One end of a small outdoor equipment house has no door. Between its two corner panels stands a single insulated panel, and this is its weather skin.

- From the left edge of the outer face at slab level, the panel is 1146 mm wide and 2430 mm high.
- The corner panels end in timber without a metal edge of their own, so this skin has to close both upright joints. Their inner faces lie 39.3 mm behind the outer face. Their outer sheets reach the joints, but the timber stops 1.3 mm short of them.
- The filling is 38 mm deep: a plastic sole at the foot, then foam between two posts that reach the top. Posts and sole have 5 mm rounded corners.
- The roof covers the top edge.
- No fastener may show outside.
- A 40 m/s gust presses or sucks with 960 Pa, or 2.7 kN in all.
- Our longest brake folds 3 m.
- Yearly need: 60.

A wall 2.43 m high can be one sheet here, because its long folds stay within the 3 m brake. That leaves no seam in the face.

I fold only the two upright edges, by 39.27 mm. They cover the panel's sides at the joints to the corner panels and end flush with those panels' backs. They don't close the joints by themselves: the corners' timber stops 1.3 mm short of each fold, and the bend leaves an open groove in the face. So I close both with outdoor sealant over their full height. Before the panel goes in from outside, a 4 mm bead is laid down each corner's timber, close behind its outer sheet, and the fold spreads it in the gap. The groove is then filled from outside and smoothed. Both joints together take about 90 ml. The sealant goes in at assembly, so the model has only the bare skin. As the corners have no metal edge, only one thickness of aluminium crosses the insulation at each joint. Foot and top stay flat: sole and posts fill the full height, so a return would have no room.

The material is 5052, 1.27 mm thick. The folds run along the length of the sheet, and so along its grain, which is the direction that cracks more easily. An inside radius of 4 mm, about three times the thickness, allows for that and clears the posts' rounded edges.

Posts and foam, glued to it, back it against the 960 Pa. It has no holes that could leak.

The model, in build123d:

```python
"""Far wall skin. Its origin is the lower left corner of the outer face, and z points outward.
Both upright joints are closed with sealant when the panel is set.
start is the panel's left edge, counted from the house's corner. Holes would be (x, y, d), with x from that corner too; this panel has none."""

from math import hypot
from build123d import *

LENGTH, WIDTH, WALL_H = 3250, 1480, 2430
SKIN, SKIN_R, FOAM = 1.27, 4, 38  # the panels are folded along the grain, at three times their thickness
WALL_T = SKIN + FOAM
CORNER_SHORT = 167
FAR_PANEL_W = WIDTH - 2 * CORNER_SHORT
STUD_W = 76
STUD_AT = SKIN + STUD_W / 2
SCREW_PILOT = 4.2
FASCIA_FIRST = CORNER_SHORT - STUD_AT
LOW_PITCH = 241
LOW_ROW = -20
CUT = Mode.SUBTRACT


def oblong(x0, x1, y0, y1):
    """Corners counter-clockwise; the edges are bottom, right, top, left."""
    (x0, x1), (y0, y1) = sorted((x0, x1)), sorted((y0, y1))
    return [(x0, y0), (x1, y0), (x1, y1), (x0, y1)]


def outline(points, on=Plane.XY):
    """A sketch through corners (x, y) or (x, y, radius)."""
    if sum(a[0] * b[1] - b[0] * a[1] for a, b in zip(points, points[1:] + points[:1])) < 0:
        points = points[::-1]
    with BuildSketch(on) as sketch:
        Polygon(*[p[:2] for p in points], align=None)
        for x, y, radius in [p for p in points if len(p) == 3 and p[2]]:
            fillet(sketch.vertices().sort_by_distance((x, y))[0], radius)
    return sketch.sketch


def prism(points, z0, z1, on=Plane.XY, mode=Mode.ADD):
    extrude(outline(points, on.offset(z0)), z1 - z0, dir=on.z_dir, mode=mode)


def drill(places, d, depth, lead=0):
    """Holes down each place's z axis, begun lead above it."""
    if places:
        with Locations(*[place * Pos(0, 0, lead) for place in places]):
            Cylinder(d / 2, depth + lead, align=(Align.CENTER, Align.CENTER, Align.MAX), mode=CUT)


def left_of(a, b):
    run = hypot(b[0] - a[0], b[1] - a[1])
    return (a[1] - b[1]) / run, (b[0] - a[0]) / run


def moved_corner(point, n, by_n, m, by_m):
    """Where two edges meet after each has moved along its normal."""
    turn = n[0] * m[1] - n[1] * m[0]
    return point[0] + (by_n * m[1] - by_m * n[1]) / turn, point[1] + (by_m * n[0] - by_n * m[0]) / turn


def flange(a, b, leg, t, on=Plane.XY, r=None):
    """Folds a leg down from the edge a-b of a sheet that lies under the plane, left of that edge."""
    start, end, r = on.from_local_coords(a), on.from_local_coords(b), r or t
    along = (end - start).normalized()
    with BuildSketch(Plane(start, along.cross(on.z_dir), -along)) as section:
        with Locations((0, -r - t)):
            Circle(r + t)
            Circle(r, mode=CUT)
            Rectangle(r + t, r + t, align=Align.MIN, mode=Mode.INTERSECT)
        with Locations((r, -leg)):
            Rectangle(t, leg - r - t, align=Align.MIN)
    extrude(section.sketch, (end - start).length, dir=along)


def tray(points, t, legs, on=Plane.XY, r=None):
    """A sheet under the plane, to outside sizes, with a leg folded down from each edge that has one."""
    count = len(points)
    normals = [left_of(points[i], points[(i + 1) % count]) for i in range(count)]
    inset = [(t + (r or t)) * bool(leg) for leg in legs]
    web = [moved_corner(points[i], normals[i - 1], inset[i - 1], normals[i], inset[i]) for i in range(count)]
    prism(web, -t, 0, on)
    for i, leg in enumerate(legs):
        if leg:
            a, b = Vector(web[i]), Vector(web[(i + 1) % count])
            relief = (b - a).normalized() * t
            flange(a + relief * bool(legs[i - 1]), b - relief * bool(legs[(i + 1) % count]), leg, t, on, r)


LOW_SCREWS = [x for i in range(7) for x in (FASCIA_FIRST + i * LOW_PITCH, LENGTH - FASCIA_FIRST - i * LOW_PITCH)]
start = CORNER_SHORT
width = FAR_PANEL_W
fascia = False
holes = ()

with BuildPart() as part:
    tray(oblong(0, width, 0, WALL_H), SKIN, (0, WALL_T, 0, WALL_T), r=SKIN_R)
    drill([Pos(x - start, WALL_H + LOW_ROW) for x in LOW_SCREWS if fascia and start < x < start + width], SCREW_PILOT, SKIN)
    for x, y, d in holes:
        drill([Pos(x - start, y)], d, SKIN)

result = part.part
```
